In a 400 V servo motor's stator, this piece insulates one winding slot from the iron, at winding temperatures up to 140 °C; 60,000 are needed a year. The twelve teeth stand 30° apart, each 5.8 mm wide with parallel sides from 21.7 to 35.4 mm off the motor's axis along its own centreline, with shoes that leave a slot mouth 2.6 mm wide at 20.8 mm radius, and the slot's inner corners have 0.6 mm radii. The slot's back is two flats, each square to its tooth's centreline at 35.4 mm, which meet at the slot's middle. The stack is 76.65 mm long, a moulded insulator on each end of every tooth leaves 2.2 mm of room for the liner to overlap it, a needle winds the coils through the mouth with the first turn 23.2 mm off the axis, and resin fills the slot afterwards.

Copper space is precious here, so the insulation is a folded sheet, 0.2 mm thick, and not a moulded trough. Plain PET film folds cleanly from the roll, which suits 60,000 a year. But it is class B insulation, good for 130 °C, and the winding reaches 140 °C: in PET the liner would miss its need by 10 °C. So it is a class F slot laminate, polyester film between two aramid papers, 0.2 mm thick in all. That is good for 155 °C, 15 °C more than the winding reaches. It folds from the roll too, and its ageing has to be tested.

One piece lines the whole slot, with five folds. Both edges turn in under the tooth shoes, since the first turn lies only 1.5 mm from the shoe's root. The path along the laminate from copper to bare iron becomes about 2.8 mm. The edges stop 0.2 mm short of the mouth and leave the needle's way free.

The liner has 0.05 mm of play to slide in, which the resin fills. At 80.65 mm it stands 2 mm out of the stack at each end, so no wire touches the edge of the end sheets.

CAD program (FreeCAD, mm):

```python
"""Slot liner. Folded laminate that lines the whole slot: from the first turn it is 2.8 along the laminate to bare iron."""

import math
import FreeCAD as App
import Part
from FreeCAD import Vector

SHEET_T, PACKS, PACK_SHEETS = 0.35, 3, 73
SHEETS = PACKS * PACK_SHEETS
STACK_L = SHEETS * SHEET_T
TEETH = 12
TOOTH_W, TOOTH_NECK, TOOTH_TIP, SLOT_BACK, SLOT_MOUTH, SLOT_R = 5.8, 21.7, 20.8, 35.4, 2.6, 0.6
# Class F slot laminate: polyester film between two aramid papers, LINER_T in all
LINER_T, LINER_PLAY = 0.2, 0.05  # the resin fills the play that lets a liner slide in
LINER_LAP, LINER_SHORT = 2, 0.2  # a liner laps over the insulator at each end, and ends just short of the slot's mouth
LINER_L = STACK_L + 2 * LINER_LAP


def mirrored(points):
    """A symmetric outline from one half."""
    return [*points, *(Vector(-p.x, p.y, p.z) for p in points[::-1] if p.x)]


HALF_PITCH = 180 / TEETH


def on_tooth(x, y):
    """A point of the tooth that lies on the -x side of a slot, seen with the slot upright."""
    return App.Rotation(Vector(0, 0, 1), HALF_PITCH).multVec(Vector(x, y, 0))


def liner_corners():
    """The slot's wall that the liner covers, from under one tooth's shoe round to under the other's."""
    tip = Vector(-SLOT_MOUTH / 2, TOOTH_TIP, 0)
    neck = on_tooth(TOOTH_W / 2, TOOTH_NECK)
    back = on_tooth(TOOTH_W / 2, SLOT_BACK)
    top = Vector(0, SLOT_BACK / math.cos(math.radians(HALF_PITCH)), 0)
    return mirrored([tip + (neck - tip).normalize() * LINER_SHORT, neck, back, top])


def liner_side(depth):
    """One side of the laminate, at a depth inside the slot's rounded wall: its edges and its two ends."""
    corners = liner_corners()
    # Unit normals that point out of the slot, one for each straight
    normals = [Vector(0, 0, 1).cross((b - a).normalize()) for a, b in zip(corners, corners[1:])]
    first = start = corners[0] - normals[0] * depth
    last = corners[-1] - normals[-1] * depth
    edges = []
    for corner, n1, n2 in zip(corners[1:-1], normals, normals[1:]):
        middle = (n1 + n2).normalize()
        centre = corner - middle * (SLOT_R / middle.dot(n1))
        a, m, b = (centre + n * (SLOT_R - depth) for n in (n1, middle, n2))
        edges += [Part.LineSegment(start, a).toShape(), Part.Arc(a, m, b).toShape()]
        start = b
    edges.append(Part.LineSegment(start, last).toShape())
    return edges, first, last


outer, outer_first, outer_last = liner_side(LINER_PLAY)
inner, inner_first, inner_last = liner_side(LINER_PLAY + LINER_T)
profile = Part.Wire([
    *outer,
    Part.LineSegment(outer_last, inner_last).toShape(),
    *inner[::-1],
    Part.LineSegment(inner_first, outer_first).toShape(),
])
liner = Part.Face(profile).extrude(Vector(0, 0, LINER_L))

result = liner
Part.show(result)
```
